Near one end, a 10.6 mm acetal shaft in a pool cleaner turns at 147 rpm in a slide that shifts it sideways by 5.5 mm; since its far end stays put, the shaft also swings by 2.6 degrees in the level plane. This bearing carries it in the slide, flooded with pool water, with up to 62 N when a wheel jams. The slide is 16 mm high and runs between a floor and a roof that are 17.0 mm apart at the bearing; measured from the bearing's centre it ends 8.6 mm ahead and 8.8 mm to the outside, and its seat will be cut to suit. Quantity: 40,000 a year.

A plain bore fixed in the slide would touch the swinging shaft only at its edges. The bearing is therefore an upright round block that swivels in its seat and keeps the bore in line with the shaft.

At 14 mm across it leaves about 1.5 mm of slide in front of a seat with running clearance. At 16 mm high it is flush with the slide, so floor and roof shut it in and no fastener is needed.

The bore is 10.8 mm, 0.2 mm over the shaft, and leaves at most 1.6 mm of wall at the sides, which runs out toward the mouths. Once worn in, it bears on about 134 mm², so a jammed wheel loads it with roughly 0.5 MPa (62 / 134). HDPE takes that, and runs on acetal in water better than acetal on itself.

The mould parts across the middle of the bore. Bore and end faces are drafted from there. This opens the bore by 0.07 mm a side toward the mouths, so a new one touches the shaft only about its middle, and the pressure there is higher until it has worn in.

CAD program (build123d, mm):

```python
"""Journal block. An upright round block that swivels in the slide, so that its bore stays in line with the swinging shaft."""

import math
from build123d import *

DRAFT = 0.6
RUN = 0.2  # running clearance, on the diameter
CUT = Mode.SUBTRACT
SHAFT_D = 10.6
FOLLOWER_H = 16
BLOCK_D = 14


def slope(length, angle=DRAFT):
    return abs(length) * math.tan(math.radians(angle))


def outline(corners, inset=0.0):
    """A polygon through corners (u, v) or (u, v, radius), its sides moved in by inset."""
    points = [Vector(*c[:2]) for c in corners]
    sense = math.copysign(1, sum(a.cross(b).Z for a, b in zip(points, points[1:] + points[:1])))
    bends = []
    for k, point in enumerate(points):
        come, go = (point - points[k - 1]).normalized(), (points[(k + 1) % len(points)] - point).normalized()
        turn = math.atan2(come.cross(go).Z, come.dot(go))
        left = Vector(-(come + go).Y, (come + go).X).normalized()
        point = point + left * (sense * inset / math.cos(turn / 2))
        radius = max(corners[k][2] - inset * sense * math.copysign(1, turn), 0.2) if len(corners[k]) > 2 else 0
        reach = radius * abs(math.tan(turn / 2))
        bends.append((point - come * reach, point + left * math.copysign(radius / math.cos(turn / 2) - radius, turn), point + go * reach))
    edges = []
    for bend, following in zip(bends, bends[1:] + bends[:1]):
        if (bend[0] - bend[2]).length > 1e-6:
            edges.append(Edge.make_three_point_arc(*bend))
        edges.append(Edge.make_line(bend[2], following[0]))
    face = Face(Wire(edges))
    return face if sense > 0 else -face


def both_sides(half):
    """The corners of a symmetric outline, from those on one side."""
    return half + [(-u, *rest) for u, *rest in half[::-1] if u]


def drawn(plane, face, start, end, draft=0.0):
    """A face drawn out from start to end along the plane's normal; it narrows by draft on the way."""
    solid = Solid.extrude(plane.offset(start) * face, plane.z_dir * (end - start))
    if not draft:
        return solid
    sides = [side for side in solid.faces() if abs(side.normal_at().dot(plane.z_dir)) < 0.5]
    return solid.draft(sides, plane.offset(start), draft * math.copysign(1, end - start))


def prism(plane, corners, start, end, draft=0.0, inset=0.0):
    return drawn(plane, outline(corners, inset), start, end, draft)


def rod(plane, at, d, start, end, draft=0.0):
    """A round pin or hole along the plane's normal; it narrows by draft on the way."""
    base = Plane(plane.from_local_coords((*at, start)), plane.x_dir, plane.z_dir * math.copysign(1, end - start))
    if not draft:
        return Solid.make_cylinder(d / 2, abs(end - start), base)
    return Solid.make_cone(d / 2, d / 2 - math.copysign(slope(end - start, abs(draft)), draft), abs(end - start), base)


half, lean = FOLLOWER_H / 2, slope(BLOCK_D, 1)
with BuildPart() as block:
    with BuildSketch():
        Circle(BLOCK_D / 2)
    extrude(amount=half, both=True)
    add(prism(Plane.XZ, both_sides([(0, -half), (BLOCK_D, lean - half), (BLOCK_D, half - lean), (0, half)]), -BLOCK_D, BLOCK_D), mode=Mode.INTERSECT)
    add([rod(Plane.YZ, (0, 0), SHAFT_D + RUN, 0, end, -DRAFT) for end in (BLOCK_D, -BLOCK_D)], mode=CUT)

result = block.part
```
